The back half of a small drone's tilting camera housing closes it behind the camera and limits its travel to 90°, from level to straight down. Measured from the tilt axis (y forward, z up, camera level), it meets a front half at y = 0 whose side walls are 8.4 mm apart inside; the camera's back lies at y = 1.5 and its flat cable, 3.5 mm wide with a tail of 5 mm, leaves to the rear near z = 0.7. The housing turns in a gap 11 mm wide and 12.4 mm across between 3.2 mm bearings that reach x = ±8.2 and take friction rings of 3 mm bore; behind the gap, at x = 3 to 4.8, the hull has a stop face at z = 0, and above the gap the canopy has one at y = 1.5. Production is 200,000 a year.

This is an ABS moulding, to be glued to the front half and drawn along the camera's line of sight. It has a half drum of 12 mm diameter with 1.1 mm walls and half of each 3 mm stub axle.

Two fingers reach forward to 0.2 mm behind the camera, so it cannot drop back if its glue lets go. Two tongues enter the front half with 0.06 mm of play a side and line up the stubs sideways before the glue sets. They do not set the height: they are 2.8 mm high in a hollow of 9.8 mm, and a step of 0.2 mm between the halves would take up all the play in the bearings. Four slim tongues along the round wall, two above and two below, therefore fit that hollow with 0.03 mm of play a side. They reach 3.4 mm from the middle and the stubs 7.9 mm, so the stubs' ends can step by 0.03 × 7.9 / 3.4 = 0.07 mm at most. A plain clamp holds the halves shut while the glue sets. With more than 0.08 mm of play the stubs could bind, so the first mouldings must be measured there.

A shoulder 2.4 mm wide stands out behind the drum to y = −7.3. Its underside at z = 0 rests on the hull's stop when the camera is level. After a quarter turn its other face, 1.5 mm away, meets the canopy's stop.

The cable leaves through a slot of 5.4 × 1 mm, beside the shoulder.

CAD program (CadQuery, mm):

```python
"""Barrel rear."""

import cadquery as cq

PLAY = 0.1  # a side, between mouldings
ROOT_R = 0.3
CHEEK_R = 6
BARREL_X = 5.3
BARREL_WALL = 1.1
BEZEL_Y = 6.9
STUB_D, STUB_X = 3, 7.9
STOP_X, STOP_W, STOP_R, STOP_H = 2.6, 2.4, 7.3, 1.5
CAMERA_H = 2.4
LENS_L = 2.6
FLEX_SLOT, FLEX_Z = (-3.1, 2.3), 0.7  # passes the flex's tail, which is 5 wide on a neck of 3.5


def post(points, z0, z1):
    """An outline at z0, drawn up to z1."""
    return cq.Workplane("XY", origin=(0, 0, z0)).polyline(points).close().extrude(z1 - z0)


def across(points, x0, x1):
    """A side profile (y, z), drawn from x0 to x1."""
    return cq.Workplane("YZ", origin=(x0, 0, 0)).polyline(points).close().extrude(x1 - x0)


def axle(d, x):
    return cq.Workplane("YZ", origin=(-x, 0, 0)).circle(d / 2).extrude(2 * x)


def pair(shape):
    """Features of the right side together with their mirror images."""
    return shape.union(shape.mirror("YZ"))


def barrel_half(way):
    """The drum's front (1) or rear (-1) shell with its half of the stub axles."""

    def side(x):
        return post([(x, 0), (x - 0.14, way * 8), (0.14 - x, way * 8), (-x, 0)], -8, 8)

    drum = axle(2 * CHEEK_R, BARREL_X + 1).intersect(side(BARREL_X))
    stubs = axle(STUB_D, STUB_X).edges("%CIRCLE").chamfer(0.3).intersect(side(STUB_X + 1))
    hollow = (
        axle(2 * (CHEEK_R - BARREL_WALL), BARREL_X)
        .intersect(side(BARREL_X - BARREL_WALL))
        .edges("not %LINE")
        .fillet(ROOT_R)
    )
    return drum.union(stubs).cut(hollow)


CAMERA_BACK = BEZEL_Y - 0.4 - LENS_L - CAMERA_H

inner, bore = BARREL_X - BARREL_WALL, CHEEK_R - BARREL_WALL
rear = barrel_half(-1)

# Two fingers back the camera up, two tongues locate the front shell sideways
fingers = (
    cq.Workplane("ZX", origin=(0, -4.9, 0))
    .pushPoints([(2.3, 0), (-2.3, 0)])
    .rect(1.1, 3)
    .extrude(CAMERA_BACK - 2 * PLAY + 4.9, taper=0.5)
)
side_tongue = post(
    [
        (inner + 0.1, -3),
        (inner + 0.1, 0),
        (inner - 0.06, 0),
        (inner - 0.06, 0.7),
        (inner - 0.3, 1),
        (inner - 0.95, 1),
        (inner - 1, -5.1),
        (inner, -5.1),
    ],
    -1.4,
    1.4,
)
rear = rear.union(fingers).union(pair(side_tongue))

# Four slim tongues fit the front shell's round hollow and set the height
profile = [
    (-3.5, bore - 1),
    (-2.5, bore + 0.1),
    (0, bore + 0.1),
    (0, bore - 0.03),
    (0.4, bore - 0.05),
    (1, bore - 0.4),
    (1, bore - 0.95),
]
blade = cq.Workplane("ZX", origin=(0, -4, 0)).center(0, 3.05).rect(12, 0.7).extrude(6, taper=0.5)
tongue = across(profile, 2, 4).intersect(blade)
rear = rear.union(pair(tongue.union(tongue.mirror("XY"))))

stop = (
    cq.Workplane("XY")
    .box(STOP_W, STOP_R - CHEEK_R + BARREL_WALL / 2, STOP_H, centered=False)
    .translate((STOP_X, -STOP_R, 0))
)
flex_slot = (
    cq.Workplane("XY")
    .box(FLEX_SLOT[1] - FLEX_SLOT[0], STOP_R - 4, 1, centered=False)
    .translate((FLEX_SLOT[0], -STOP_R, FLEX_Z - 0.5))
)
rear = rear.union(stop).cut(flex_slot)

result = rear
```
